Fitters must be able to read the permitted air pressure on the side of a robot collision sensor, next to where the hose goes in.
- Surface: an anodised aluminium cylinder, 48 mm across. Heights are from its rear face, angles from a screw hole at 0°.
- Free area: above the air port's 9 mm spot face, which is centred at 40° and 5.2 mm up, and below the cylinder's end at 26.8 mm; from 6° to 158° around.
- Room for two or three lines of print, legible at arm's length.
- It must stay down on the curve, with oil mist and wiping, and must not lift at the corners.
- 1,000 a year, one per sensor.

Self-adhesive PET film, 0.1 mm thick, bends round a 48 mm cylinder and stands up to oil and wiping. It is cut flat from film; 25.4 × 12.7 mm is a common size, so a label printer's stock die will do.

The port's spot face ends at 9.7 mm, which leaves a band 17.1 mm high. A label 12.7 mm high, centred at 18.5 mm, keeps about 2 mm from each edge. Its length of 25.4 mm covers some 60° of the cylinder, so the curve hides none of the text from one side. Centred at 45°, it sits directly over the port and clear of the screw hole.

The corners are rounded to 1.5 mm, because a square corner is the first place where a wiped label lifts.

CAD program (CadQuery, mm):

```python
"""Pressure label, bent round the z axis with its middle at 0° and z = 0; on the sensor it is turned to 45° and raised by 18.5 mm."""

from math import degrees
import cadquery as cq

BODY_D = 48
FILM = 0.1
PRESSURE_LABEL = (25.4, 12.7, 1.5)


def label(length, width, corner):
    """Film that lies round the body, centred on x; its print is left off."""
    wrap = degrees(2 * length / (BODY_D + FILM))
    film = (
        cq.Workplane("XZ")
        .moveTo((BODY_D + FILM) / 2, 0)
        .rect(FILM, width)
        .revolve(wrap, (0, 0), (0, 1))
        .rotate((0, 0, 0), (0, 0, 1), -wrap / 2)
    )
    # Round corners at both ends
    side = cq.Workplane("YZ", origin=(BODY_D / 2, 0, 0))
    rounded = (
        side.rect(2 * corner + 0.01, width)
        .extrude(1, both=True)
        .edges("|X")
        .fillet(corner)
    )
    for end in (1, -1):
        waste = (
            side.center(end * corner, 0)
            .rect(2 * corner, 2 * width)
            .extrude(1, both=True)
            .cut(rounded)
        )
        angle = end * wrap * (0.5 - corner / length)
        film = film.cut(waste.rotate((0, 0, 0), (0, 0, 1), angle))
    return film


result = label(*PRESSURE_LABEL)
```
